- Job: the cutting tool of a dicing saw. It grinds through glass, quartz and alumina panels 3 mm thick and 0.2 mm into their backing.
- Datum: the spindle axis and the rear flange's land.
- Centring: a plain 41 mm g6 boss on the axis.
- Clamping: two flat lands, 58 to 62 mm across, press on opposite faces with 1,000 N. They also drive the tool.
- Clearance: the flanges stay 0.3 mm above the panel, even when the tool is worn.
- Room: 78 mm across inside the guard.
- Cut: at most 0.5 mm wide, with chips up to 0.1 mm. The tool should keep itself sharp through a panel.
- Load: 400 W at 20,000 rpm. It must survive 30,000 rpm.
- Surroundings: flooded with deionised water at 20 to 25 °C. No coating may reach the panel.
- Quantity: 20,000 a year. Abrasive is costly, so waste counts.

The worn tool must still reach 3.0 + 0.2 + 0.3 = 3.5 mm past the 62 mm flanges. A diameter of 70 mm gives 4.0 mm, leaving 0.5 mm of radius to wear. Going out to 78 mm would double the overhang and bend about eight times as far.

The thickness is 0.4 mm. At 0.5 mm, any wobble would make the cut too wide; at 0.3 mm, the rim would bend 2.4 times as far.

Diamond grit in phenolic resin runs through the whole ring. The resin releases dull grains, and there is no core joint to fail. The rim is square because the grains do the cutting.

The bore is a plain 41 mm circle, made to H7 to slide over the boss. Friction on the flat faces drives the ring: at an assumed 0.15, one land carries 4.5 N m against 0.19 N m from the cut. No keyway is needed.

Each ring is hot pressed singly, since cutting rings from plate would waste about half the abrasive. It is then cured, lapped on both faces and trued at bore and rim. Burst strength needs a spin test.

CAD program (OpenSCAD, mm):

```openscad
// Blade. Shape 1A8: abrasive throughout, with no core; the grit in the square rim does the cutting.

$fn = 192;

OUTSIDE_D = 70;
THICKNESS = 0.4;
BORE_D = 41;  // H7, on a blade flange whose boss is 41 g6

linear_extrude(THICKNESS)
    difference() {
        circle(d = OUTSIDE_D);
        circle(d = BORE_D);
    }
```
